A one-start steel worm tilts a cradle 15° to either side, with hard stops at 17°, through a toothed sector. The worm has module 0.8, a pitch radius of 6.5 mm and a right-handed lead angle of 3.5°; its axis runs 126.7 mm from the tilt axis. One turn of the worm should tilt by 1.2°. The sector screws to a flat seat 106 mm from the tilt axis, over a 0.5 mm shim that is ground to set the mesh, in a channel 34 mm wide, with M3 threads at ±12.5 mm along and ±10 across and two 4 mm dowels at (6.5, 12) and (−6.5, −12). Peak torque is 45 N m. Our hobber indexes 300 teeth at most and cuts no throat. 60 a year, greased, indoors.

At 1.2° a turn the full circle would have 300 teeth, just what the hobber can index, and the pitch radius is 126.7 − 6.5 = 120.2 mm. Peak force at the teeth is 45 / 0.120 = 375 N.

Phosphor bronze runs well on a steel worm and can be lapped with it. That matters because teeth hobbed straight across touch only in a small spot at first. The toothed rim is 8 mm wide and 80 mm long, about 19° to either side, so at the 17° stop the worm's middle still has two teeth beyond it.

A flange 36 by 33.8 by 4 mm fits the channel. It stays at least 7 mm behind the tooth roots, so the hob passes freely. Its four screws sit beside the rim, where a key reaches them, and two slip-fit dowel holes bring the sector back to the same place after the mesh is set.

The part in build123d (millimetres):

```python
"""Worm sector. The tilt axis runs along y at z = 151; the teeth point down to the worm, and the flange meets the shim at z = 44.5."""

import math
from collections import namedtuple
from functools import cache
from build123d import *

NY = (0, -1, 0)
NZ = (0, 0, -1)
BOTH = (-1, 1)
PITCH = {2.5: 0.45, 3: 0.5, 4: 0.7, 5: 0.8, 6: 1}
CLEARANCE = {2.5: 2.9, 3: 3.4, 4: 4.5, 5: 5.5, 6: 6.6}
COUNTERBORE = {2.5: 5.2, 3: 6, 4: 8, 5: 9.5, 6: 11}
LEAD_IN, SLIP = 0.4, 0.02  # chamfer at a seat, play of a slip fit
DOWEL_TIGHT = 0.03
DOWEL_D = 4
DOWEL_ROOM = 6.5
Holes = namedtuple("Holes", "name kind size depth out points through sunk", defaults=(False, 0))


def four(a, b):
    return [(i * a, j * b) for i in BOTH for j in BOTH]


def at_z(z, points):
    return [(x, y, z) for x, y in points]


def pressed(name, out, points, through=0):
    """Holes that hold dowels: blind, or through this thickness."""
    return Holes(name, "reamed", DOWEL_D - DOWEL_TIGHT, through or DOWEL_ROOM, out, points, through > 0)


def slipped(*hole):
    """Holes that slip over dowels."""
    return pressed(*hole)._replace(size=DOWEL_D + SLIP)


PRESSURE, BACKLASH, DEDENDUM = 20, 0.04, 1.25
WORM_RELIEF = 0.15  # off the worm's crest and root, which stay clear when the lapped mesh is closed
Gearing = namedtuple("Gearing", "module teeth worm_r lead_angle lead wheel_r worm_d root_r root_w")


def gearing(module, teeth, worm_r):
    """A one-start worm and its wheel."""
    angle = math.asin(module / (2 * worm_r))
    lead = math.pi * module / math.cos(angle)
    addendum, dedendum = module - WORM_RELIEF, DEDENDUM * module + WORM_RELIEF
    root_w = round(lead / 2 - 2 * dedendum * math.tan(math.radians(PRESSURE)), 2)
    return Gearing(module, teeth, worm_r, math.degrees(angle), lead, teeth * lead / (2 * math.pi), 2 * (worm_r + addendum), worm_r - dedendum, root_w)


T_GEAR = gearing(0.8, 300, 6.5)
T_PIVOT = 151
CHANNEL_Z = 45
SHIM_T = 0.5
SECTOR_TOP = CHANNEL_Z - SHIM_T
SECTOR_HALF, SECTOR_W, SECTOR_FLANGE, SECTOR_BOLTS, SECTOR_DOWEL = 40, 8, (36, 33.8, 4), (12.5, 10), (6.5, 12)
SECTOR_HOLES = Holes("screws", "clear", 3, SECTOR_FLANGE[2], NZ, at_z(SECTOR_TOP - SECTOR_FLANGE[2], four(*SECTOR_BOLTS)), True)
SECTOR_DOWEL_PATTERN = four(*SECTOR_DOWEL)[::3]
SECTOR_DOWELS = slipped("dowels", NZ, at_z(SECTOR_TOP - SECTOR_FLANGE[2], SECTOR_DOWEL_PATTERN), SECTOR_FLANGE[2])
CUT = Mode.SUBTRACT
UPWARD, DOWNWARD = (Align.CENTER, Align.CENTER, Align.MIN), (Align.CENTER, Align.CENTER, Align.MAX)


def block(x, y, z, mode=Mode.ADD):
    """A box between two x, two y and two z."""
    with Locations(tuple(sum(v) / 2 for v in (x, y, z))):
        Box(*(abs(v[1] - v[0]) for v in (x, y, z)), mode=mode)


def about(size):
    return -size / 2, size / 2


def drill(*sets):
    for holes in sets:
        d = CLEARANCE[holes.size] if holes.kind == "clear" else holes.size
        with Locations(*[Plane(p, z_dir=holes.out) for p in holes.points]):
            Cylinder(d / 2, holes.depth, align=DOWNWARD, mode=CUT)
            if holes.kind == "tapped" and not holes.through:
                Cylinder((d - PITCH[d]) / 2, holes.depth + 2 * PITCH[d], align=DOWNWARD, mode=CUT)
            if holes.kind == "bored":
                Cone(d / 2, d / 2 + LEAD_IN, LEAD_IN, align=DOWNWARD, mode=CUT)
            if holes.sunk:
                with Locations((0, 0, -holes.sunk)):
                    Cylinder(COUNTERBORE[holes.size] / 2, holes.sunk + 3, align=UPWARD, mode=CUT)


def outline(plane, corners):
    """A face through corners (u, v), or (u, v, radius) where one is rounded."""
    with BuildSketch(plane) as sketch:
        Polygon(*[c[:2] for c in corners], align=None)
        for corner in corners:
            if len(corner) > 2:
                fillet(sketch.vertices().sort_by_distance((*corner[:2], 0))[0], corner[2])
    return sketch.sketch


def tooth_corners(gear, numbers, turn):
    """Root and tip corners of these teeth of a wheel; at so many teeth the involute is straight within 15 micrometres."""
    corners = []
    for k in numbers:
        for side, rise in ((-1, -DEDENDUM), (-1, 1), (1, 1), (1, -DEDENDUM)):
            half = (gear.lead / 2 - BACKLASH) / 2 - rise * gear.module * math.tan(math.radians(PRESSURE))
            angle, radius = 2 * math.pi * k / gear.teeth + side * half / gear.wheel_r + turn, gear.wheel_r + rise * gear.module
            corners.append((radius * math.cos(angle), radius * math.sin(angle)))
    return corners


def helical_teeth(plane, gear, numbers, width, hub=()):
    """Right-handed teeth, centred on the plane."""
    twist = math.tan(math.radians(gear.lead_angle)) / gear.wheel_r
    loft([outline(plane.offset(z), [*tooth_corners(gear, numbers, z * twist), *hub]) for z in about(width)], ruled=True)


@cache
def make_worm_sector():
    length, width, thickness = SECTOR_FLANGE
    count = math.ceil(SECTOR_HALF / T_GEAR.lead) + 2
    with BuildPart() as part:
        helical_teeth(Plane((0, 0, T_PIVOT), x_dir=NZ, z_dir=NY), T_GEAR, range(-count, count + 1), SECTOR_W, [(0, 0)])
        block((-SECTOR_HALF, SECTOR_HALF), about(width), (0, SECTOR_TOP), Mode.INTERSECT)
        block(about(length), about(width), (SECTOR_TOP - thickness, SECTOR_TOP))
        drill(SECTOR_HOLES, SECTOR_DOWELS)
    return part.part


result = make_worm_sector()
```
